- Closes the belt room on the side of a robot's wrist, and keeps fingers out and dust off the belt.
- Datum: joint face, at the centre of its large end. The small end's centre lies 75 mm forward.
- The housing's outline is two arcs of radius 54 and 34 mm about these centres, joined by tangents.
- The housing offers five M4 threads, 10 mm deep, at (−43, 0), (14.7, ±40.4) and (75, ±26.5).
- Turning parts stand out of the joint: a hub 20 mm across and 9 mm high at each centre, with a flange 33 mm across and 0.5 mm high round its foot. A fixed screw head at (39, −14) is 7.5 mm high.
- People stand beside the wrist while teaching it, so no corner or screw head may catch a sleeve.
- Knocks from cartons; 5 to 40 °C. 1,500 a year.

Nothing loads this cover except knocks, but it sits where people and cartons brush past. It is a shallow crowned lid, 20 mm high, with its outer edge rounded to 13 mm. Such a shape suits a gravity die in A356, and 1,500 a year pay for that die but not for a pressure die. The sides lean 4° outside and 5° inside, so casting and core part cleanly.

The hollow is 16 mm deep and clears the hubs by 7 mm under a 4 mm roof. It follows the housing's outline about 18 mm inside at the large end, which leaves a broad rim for sealing and for the screws.

Each M4 head sits in an 8 mm pocket on metal 8 mm thick, wholly below the crown. After casting, only the joint face is milled and the five holes are drilled and counterbored. The edges that these cuts leave are then broken by 0.3 mm, so that no pocket's rim catches a sleeve; they are drawn sharp.

The part in CadQuery (millimetres):

```python
"""Belt cover. The joint face lies at y = 63, and the cover stands toward +y; the brief's places (x, y) are x and z here."""

import math
import cadquery as cq


def facing(y):
    """The workplane at height y that looks along +y, with its x along the global x."""
    return cq.Workplane(cq.Plane(origin=(0, y, 0), xDir=(1, 0, 0), normal=(0, 1, 0)))


def polar(r, angle):
    return r * math.cos(math.radians(angle)), r * math.sin(math.radians(angle))


CLEAR = {4: 4.5}
STOCK = 3
HEAD_R = 54
CROSS_X = 75
TIP_R = 34
CHEEK_OUT = 63
COVER_H = 20
BELT_COVER_TAPS = [polar(HEAD_R - 11, a) for a in (70, 180, 290)] + [(CROSS_X, 26.5), (CROSS_X, -26.5)]


def lobe(r0, r1, span, y):
    """Two circles, span apart along x, and their tangents."""
    angle = math.degrees(math.acos((r0 - r1) / span))
    (x0, y0), (x1, y1) = polar(r0, angle), polar(r1, angle)
    return (
        facing(y)
        .moveTo(x0, y0)
        .threePointArc((-r0, 0), (x0, -y0))
        .lineTo(span + x1, -y1)
        .threePointArc((span + r1, 0), (span + x1, y1))
        .close()
    )


# A crowned lid on the swivel housing's outline
skin = (
    lobe(HEAD_R, TIP_R, CROSS_X, CHEEK_OUT - 2)
    .extrude(COVER_H + 2, taper=4)
    .faces(">Y")
    .edges()
    .fillet(COVER_H - 7)
)

# room for the pulleys' hubs
room = (
    lobe(HEAD_R - 18, 20, CROSS_X, CHEEK_OUT - 2)
    .extrude(COVER_H - 2, taper=5)
    .faces(">Y")
    .edges()
    .fillet(4)
)

# joint face
face = (
    cq.Workplane("XZ", origin=(30, CHEEK_OUT, 0))
    .rect(190, 120)
    .extrude(STOCK + 1)
)

# bolt holes, with room for the heads
seats = facing(CHEEK_OUT + 8).pushPoints(BELT_COVER_TAPS)
heads = seats.circle(8 / 2).extrude(13)
shanks = (
    facing(CHEEK_OUT + 8)
    .pushPoints(BELT_COVER_TAPS)
    .circle(CLEAR[4] / 2)
    .extrude(-8)
)

result = skin.cut(room).cut(face).cut(heads).cut(shanks)
```
